Design the left wall of a tracked robot's hull. It carries two axle ends and a battery pod, and keeps water out. Datum: inner face, midway between the axles, at axle height; y aft, z up. Outer face at 8.

- Axles at y ±210. Bearing carriers have a 62 spigot, 2.8 high; a lock nut 45 across passes through with the shaft. M5 screws at z ±39.5: front y −238.5 and −181.5, rear 182.5 and 218.5. The rear carrier slides 22 forward and 3 aft.
- Pod: M4 from inside at y ±104, z ±43; 3 mm pins at y ±109.5, z 37; socket M16 × 1 at y −60.
- Nose and tail: M4 at (±249, 32) and (±247, −53), 6 mm pins at (±255, −41). Their faces end at y ±266, z −68 to 54.
- Motor mount: M4 at y −148, z ±16.
- Floor top at z −62, deck gasket at 49.2: M3 at y ±32.5, ±97.5, ±162.5, ±227.5.

Belt pull: 840 N on the rear axle, 38 outside the wall. A jack bolt in the pod pushes the rear carrier aft against it, and so the pod forward; the rear pin may take it all. 40 a year.

Belt pull and axle loads enter through M5 threads, so I choose 7075-T6 and keep the full 8 mm round both axles: 1.6 screw diameters of thread. The plate is milled, with pockets 6 mm deep between 5 mm ribs. Their 2 mm floors stay whole, which keeps the hull tight.

The front spigot sits in a round bore 3 mm deep. The rear one gets a slot of the same width, lengthened by its 25 mm of travel, with a 46 mm wide slot through the wall for the shaft.

Two pins in two round holes would fight over their spacing. The rear pin has a close hole and takes the push; the front one has a slot of 4 × 3.05 mm, with 0.5 mm of room each way. Both are 6 mm deep and blind.

Floor and deck screw into the edges, midway in the thickness, where M3 leaves 2.5 mm on each side. Nose and tail screws are countersunk. Small round reliefs in the corners clear the edges of floor and deck.

CAD program (FreeCAD, mm):

```python
"""Left side."""

import FreeCAD as App
import Part
from FreeCAD import Vector

WHEELBASE = 420
AXLE_Y = WHEELBASE / 2
SIDE_T = 8
DECK_Z, DECK_T = 54, 4
BELLY_Z = -68
FLOOR_T = 6
FLOOR_Z = BELLY_Z + FLOOR_T
GASKET_GAP = 0.8
WALL_TOP = DECK_Z - DECK_T - GASKET_GAP
RIM_SCREW_Y = [65 * (k - 3.5) for k in range(8)]
CAP_FACE = 56
CAP_LIP = 38
FACET_RUN, FACET_RISE = 14, 30
PLATE_HALF = AXLE_Y + CAP_LIP
CAP_SCREWS = ((-39, 32), (-37, -53))
CAP_DOWEL = (-45, -41)
DOWEL_SLOT, DOWEL_DEPTH = (4, 3.05), 6  # slot for the pod's front pin; depth for both pins
CORNER_RELIEF = 4
SPIGOT_D, SPIGOT_H, SHAFT_WAY = 62, 3, 46
SLOT_Y, SLOT_Z = 18, 39.5
SLACKEN, TIGHTEN = 22, 3  # travel of each rear carrier
TRAVEL = SLACKEN + TIGHTEN
MOUNT_Y = 58
MOUNT_T = 8
MOUNT_SIDE_Z = (-16, 16)
POD_SCREWS = [(y, z) for y in (-104, 104) for z in (-43, 43)]
POD_DOWEL_Y, POD_DOWEL_Z = 109.5, 37
PACK_SOCKET_Y = -60
METRIC = {3: (0.5, 3.4, 2.5, 5.5), 4: (0.7, 4.5, 3, 7), 5: (0.8, 5.5, 4, 8.5), 6: (1, 6.6, 5, 10), 8: (1.25, 9, 6, 13), 10: (1.5, 11, 8, 16), 12: (1.75, 13.5, 10, 18)}
X = Vector(1, 0, 0)
Z = Vector(0, 0, 1)


def outline(x, points):
    """A polygon, (y, z), in the plane at x."""
    corners = [Vector(x, y, z) for y, z in points]
    return Part.Face(Part.makePolygon(corners + corners[:1]))


def drill(points, out, diameter, depth):
    """Plain holes in a face that looks along out."""
    return [Part.makeCylinder(diameter / 2, depth, Vector(*p) - out * depth, out) for p in points]


def tap_blind(points, out, size, depth):
    """Threads of that depth, with the tap drill three pitches deeper."""
    pitch = METRIC[size][0]
    return drill(points, out, size, depth) + drill(points, out, size - pitch, depth + 3 * pitch)


def countersink(points, out, size, depth):
    """Clearance holes for ISO 10642 screws."""
    height = 0.62 * size
    heads = [Part.makeCone(size / 2, 1.12 * size, height, Vector(*p) - out * height, out) for p in points]
    return drill(points, out, METRIC[size][1], depth) + heads


def slot(point, out, travel, width, depth):
    """A slot along y; travel is the distance between its end centres."""
    a = Vector(*point) - Vector(0, travel / 2, 0)
    b = Vector(*point) + Vector(0, travel / 2, 0)
    up, tip = Vector(0, 0, width / 2), Vector(0, width / 2, 0)
    curves = [
        Part.LineSegment(a + up, b + up),
        Part.Arc(b + up, b + tip, b - up),
        Part.LineSegment(b - up, a - up),
        Part.Arc(a - up, a - tip, a + up),
    ]
    return Part.Face(Part.Wire([c.toShape() for c in curves])).extrude(out * -depth)


def pockets(x, out, bays, rib, radius, depth):
    """Pockets that fill the bays but for ribs between them, with round corners."""
    solids = []
    for a, b, low, high in bays:
        a, b, low, high = a + rib / 2, b - rib / 2, low + rib / 2, high - rib / 2
        block = outline(x, [(a, low), (b, low), (b, high), (a, high)]).extrude(out * -depth)
        solids.append(block.makeFillet(radius, [e for e in block.Edges if e.BoundBox.XLength > depth / 2]))
    return solids


def cap_edge():
    """The faceted end of the hull, (y, z) from its axle, top to bottom."""
    return [(-CAP_FACE + FACET_RUN, DECK_Z), (-CAP_FACE, DECK_Z - FACET_RISE), (-CAP_FACE, BELLY_Z + FACET_RISE), (-CAP_FACE + FACET_RUN, BELLY_Z)]


def carrier_screws(rear):
    """Where the four screws stand in a carrier's slots, (y, z) from its axle."""
    along = [s * SLOT_Y - TRAVEL / 2 + TIGHTEN for s in (-1, 1)] if rear else [s * (SLOT_Y + TRAVEL / 2 - 2) for s in (-1, 1)]
    return [(y, z) for y in along for z in (-SLOT_Z, SLOT_Z)]


side = 1

out, outer = X * side, side * SIDE_T
end = [(-CAP_LIP, WALL_TOP), (-CAP_LIP, DECK_Z), *cap_edge(), (-CAP_LIP, BELLY_Z), (-CAP_LIP, FLOOR_Z)]
edge = [(y - AXLE_Y, z) for y, z in end] + [(AXLE_Y - y, z) for y, z in end[::-1]]
bays = [(-142, -111, -48, 38), (-109, -90, -33, 33), (-90, -30, -47, -11), (-90, -30, 11, 40), (-30, 30, -47, 40), (30, 90, -47, 40), (90, 109, -33, 33), (111, 154, -48, 38)]

plate = outline(0, edge).extrude(out * SIDE_T)
cuts = []
# the front carrier's spigot sits in a bore, the rear one's slides in a slot
for width, depth in ((SPIGOT_D, SPIGOT_H), (SHAFT_WAY, SIDE_T)):
    cuts += drill([(outer, -AXLE_Y, 0)], out, width, depth)
    cuts.append(slot((outer, AXLE_Y + (TIGHTEN - SLACKEN) / 2, 0), out, TRAVEL, width, depth))
cuts += pockets(outer, out, bays, 5, 6.5, SIDE_T - 2)
for end_sign in (-1, 1):
    cuts += countersink([(outer, end_sign * (AXLE_Y - y), z) for y, z in CAP_SCREWS], out, 4, SIDE_T)
    cuts += drill([(outer, end_sign * (AXLE_Y - CAP_DOWEL[0]), CAP_DOWEL[1])], out, 6, SIDE_T)
    cuts += drill([(outer, end_sign * AXLE_Y + y, z) for y, z in carrier_screws(end_sign > 0)], out, 5, SIDE_T)
cuts += countersink([(outer, -AXLE_Y + MOUNT_Y + MOUNT_T / 2, z) for z in MOUNT_SIDE_Z], out, 4, SIDE_T)
cuts += drill([(outer, y, z) for y, z in POD_SCREWS], out, METRIC[4][1], SIDE_T)
# the rear dowel places the pod and takes the jack bolt's push; the front one, in a slot, only keeps it from turning
cuts += drill([(outer, POD_DOWEL_Y, side * POD_DOWEL_Z)], out, 3, DOWEL_DEPTH)
length, width = DOWEL_SLOT
cuts.append(slot((outer, -POD_DOWEL_Y, side * POD_DOWEL_Z), out, length - width, width, DOWEL_DEPTH))
cuts += drill([(outer, PACK_SOCKET_Y, 0)], out, 16, SIDE_T)  # M16 x 1
cuts += drill([(outer, y, z) for y in (-PLATE_HALF, PLATE_HALF) for z in (FLOOR_Z, WALL_TOP)], out, CORNER_RELIEF, SIDE_T)  # for the edges of floor and deck
cuts += tap_blind([(outer / 2, y, WALL_TOP) for y in RIM_SCREW_Y], Z, 3, 7)
cuts += tap_blind([(outer / 2, y, FLOOR_Z) for y in RIM_SCREW_Y], Z * -1, 3, 8)

result = plate.cut(cuts).removeSplitter()
Part.show(result)
```
